Three equal fins at 120° keep a tow fish straight at up to 6 knots; 120 are needed a year. Each stands on a tube of 36.5 mm radius, clamped between two strips 5 mm apart whose tops lie 57.5 mm from the tube's axis. Four M4 bolts cross the strips 50.5 mm from the axis, at 16 and 89 mm either side of the strips' middle. The fish may be dragged broadside, it gets knocked against the boat, and no tip may lie more than 230 mm from the axis.

Knocks decide the material: HDPE bends and springs back where a stiff plate would dent or crack, and it ignores sea water. The fin is routed from 5 mm sheet, which fills the gap between the strips.

The tip lies 198 mm from the axis and is 158 mm long. The leading edge is swept 18°, which helps weed and lines to slide off. Broadside at 6 knots, the 0.025 m² outside the strips takes about 150 N, 67 mm above them. That bends the root section, 204 × 5 mm, to 12 MPa, about half of yield.

The root stops 0.5 mm short of the tube, so the strips carry the load and the fin doesn't rock on the hull. The tip's corners are rounded to 9 and 20 mm, and the free edges to 2 mm from both sides, which is kinder to hands and to the flow. Four 4.5 mm holes take the bolts.

The model, in CadQuery:

```python
"""Fin. It lies flat, with its span along y."""

import math
import cadquery as cq

CLEAR = {2.5: 2.7, 3: 3.4, 4: 4.5, 6: 6.6}  # clearance holes
FIN_T, FIN_EDGE_R = 5, 2
FIN_ROOT, FIN_TIP = 37, 198
FIN_AFT, FIN_TIP_CHORD, FIN_SWEEP = -104, 158, 18  # trailing edge, from the strips' middle
FIN_AFT_R, FIN_FORE_R = 9, 20
FIN_BOLT_XS, FIN_BOLT_Z = (-89, -16, 16, 89), 50.5

fore = FIN_AFT + FIN_TIP_CHORD
fore_root = fore + (FIN_TIP - FIN_ROOT) * math.tan(math.radians(FIN_SWEEP))

fin = (
    cq.Workplane("XY", origin=(0, 0, -FIN_T / 2))
    .polyline([(FIN_AFT, FIN_ROOT), (fore_root, FIN_ROOT), (fore, FIN_TIP), (FIN_AFT, FIN_TIP)])
    .close()
    .extrude(FIN_T)
)
fin = fin.edges("|Z").edges(">Y").edges("<X").fillet(FIN_AFT_R)
fin = fin.edges("|Z").edges(">Y").edges(">X").fillet(FIN_FORE_R)
fin = fin.faces("|Z").edges("not <Y").fillet(FIN_EDGE_R)
fin = (
    fin.faces(">Z")
    .workplane(origin=(0, 0, 0))
    .pushPoints([(x, FIN_BOLT_Z) for x in FIN_BOLT_XS])
    .hole(CLEAR[4])
)

result = fin
```
